The street-side half of a delivery robot's hub-motor wheel carries the tyre, the rotor and the outer bearing, and keeps water out; 800 are needed a year. In mm along the axle from the tyre's middle, outward positive, the 50 wide tyre seats on 144 diameter; the 130 diameter rotor lies from -12 to 18; a cover's 130 spigot enters at -21, with six M3 screws on a 137 circle; a 24×6 bearing starts near 21; and a brake disc with a 36 mm hexagonal hole lies from 22 to 27. It must clear the standing brake, a ring 88 across with a 48 bore, reaching 30.5, the stator's windings, 112 across and reaching 21.5, and the axle nut, 28 across its corners with its face at 20, hold a 6×2.5 magnet before a sensor at 29.8, and take 714 N from bumps and 22 N m of drive.

This is a closed drum with a hub inside. Turned from solid it would be mostly chips, and 800 a year does not pay for a die, so it is sand-cast in A356 over one core. The outer dish is turned first. Then every seat is turned in one set-up, so rotor, bearing and cover spigot run true to each other.

The rim is 7 mm thick between the rotor and the tyre, which leaves 2 mm of metal on either side of the M3 holes. A 148 mm flange stops the tyre on the outside.

The cap is 4 mm thick, and its inside at 32 mm clears the brake by 1.5 mm. The hub is milled to a 36 mm hexagon that drives the brake disc directly. Its mouth has a recess 30 mm across and 1.7 mm deep, so it turns 1.2 mm clear of the nut's face. The bearing's seat is tight, because its outer ring rotates under a load that stands still. The magnet sits in a blind pocket, so the cap stays watertight.

The part in OpenSCAD (millimetres):

```openscad
// Wheel housing.

$fn = 96;

TYRE_WIDTH = 50;
RIM_R = 72;
FLANGE_R = 74;
CAP_R = 50;
CAP_Z = 36;
CAP_FOOT = [58, 28];
RIM_END = -21;
ROTOR_R = 65;
ROTOR_Z = [-12, 18];
AXLE_TIP = 27;
OUTER_BEARING_Z = 21;
HUB_R = 21;
HUB_FLATS = 36;
// the hub's mouth is recessed, so that it turns clear of the axle's nut
HUB_END = OUTER_BEARING_Z - 1.5;
NUT_RECESS_R = 15;
NUT_RECESS_Z = OUTER_BEARING_Z + 0.2;
RIM_SCREW_R = 68.5;
MAGNET_Z = 31;
MAGNET_T = 2.5;
HUB_WALL = 4;
eps = 0.01;

// The arc that rounds corner b between its neighbours a and c.
function arc(a, b, c, r) =
    let (
        u = (a - b) / norm(a - b),
        v = (c - b) / norm(c - b),
        half = acos(u * v) / 2,
        centre = b + (u + v) / norm(u + v) * r / sin(half),
        start = b + u * r / tan(half) - centre,
        from = atan2(start[1], start[0]),
        sweep = -sign(cross(u, v)) * (180 - 2 * half),
        steps = ceil(abs(sweep) / 6)
    )
    [for (i = [0:steps]) centre + r * [cos(from + sweep * i / steps), sin(from + sweep * i / steps)]];

function xy(c) = [c[0], c[1]];

// A polygon; a third number rounds that corner.
module outline(corners) {
    n = len(corners);
    polygon([
        for (i = [0:n - 1])
            let (c = corners[i])
            each len(c) > 2
                ? arc(xy(corners[(i + n - 1) % n]), xy(c), xy(corners[(i + 1) % n]), c[2])
                : [c]
    ]);
}

// Half of the turned piece, as [radius, z].
HOUSING_OUTSIDE = [
    [0, CAP_Z], [CAP_R, CAP_Z, 5], [CAP_FOOT[0], CAP_FOOT[1], 12],
    [FLANGE_R, TYRE_WIDTH / 2, 1.5], [FLANGE_R, -RIM_END]
];
HOUSING_RIM = [[RIM_R, -RIM_END], [RIM_R, RIM_END + 1], [RIM_R - 0.4, RIM_END]];
HOUSING_SEAT = [
    [ROTOR_R + 0.5, RIM_END], [ROTOR_R, RIM_END + 1.6],
    [ROTOR_R, ROTOR_Z[1]], [61.5, ROTOR_Z[1]]
];
HOUSING_CAST = [
    [61.3, 22.5, 3], [56.5, 23.3, 4],
    [CAP_R - 2, CAP_Z - HUB_WALL, 3], [HUB_R + 0.4, CAP_Z - HUB_WALL, 3],
    [HUB_R, OUTER_BEARING_Z + 2],
    [HUB_FLATS / 2 - 0.8, HUB_END]  // the hub's cone leads into the brake's disc
];
HOUSING_RECESS = [[NUT_RECESS_R, HUB_END], [NUT_RECESS_R, NUT_RECESS_Z]];
// ISO 286 24 N7 for the 6901, which goes in with the housing at 80 C
HOUSING_BORE = [
    [12.3, NUT_RECESS_Z], [11.99, NUT_RECESS_Z + 0.3],
    [11.99, AXLE_TIP + 0.15], [10, AXLE_TIP + 0.15], [10, MAGNET_Z],
    [3.05, MAGNET_Z], [3.05, MAGNET_Z + MAGNET_T], [0, MAGNET_Z + MAGNET_T]
];
RIM_TAP = [10, 13];  // depth of thread and of drill
HEXAGON_END = 28;

module hexagon(across_flats) {
    circle(r = across_flats / 2 / cos(30), $fn = 6);
}

module housing() {
    difference() {
        rotate_extrude($fn = 192)
            outline(concat(HOUSING_OUTSIDE, HOUSING_RIM, HOUSING_SEAT, HOUSING_CAST, HOUSING_RECESS, HOUSING_BORE));

        // it drives the brake's disc
        translate([0, 0, HEXAGON_END - 20])
            linear_extrude(20)
                difference() {
                    circle(d = 2 * HUB_R + 6);
                    hexagon(HUB_FLATS);
                }

        for (i = [0:5])
            rotate([0, 0, 60 * i])
                translate([RIM_SCREW_R, 0, RIM_END - eps])
                    cylinder(r = 1.5, h = RIM_TAP[1] + eps);
    }
}

housing();
```
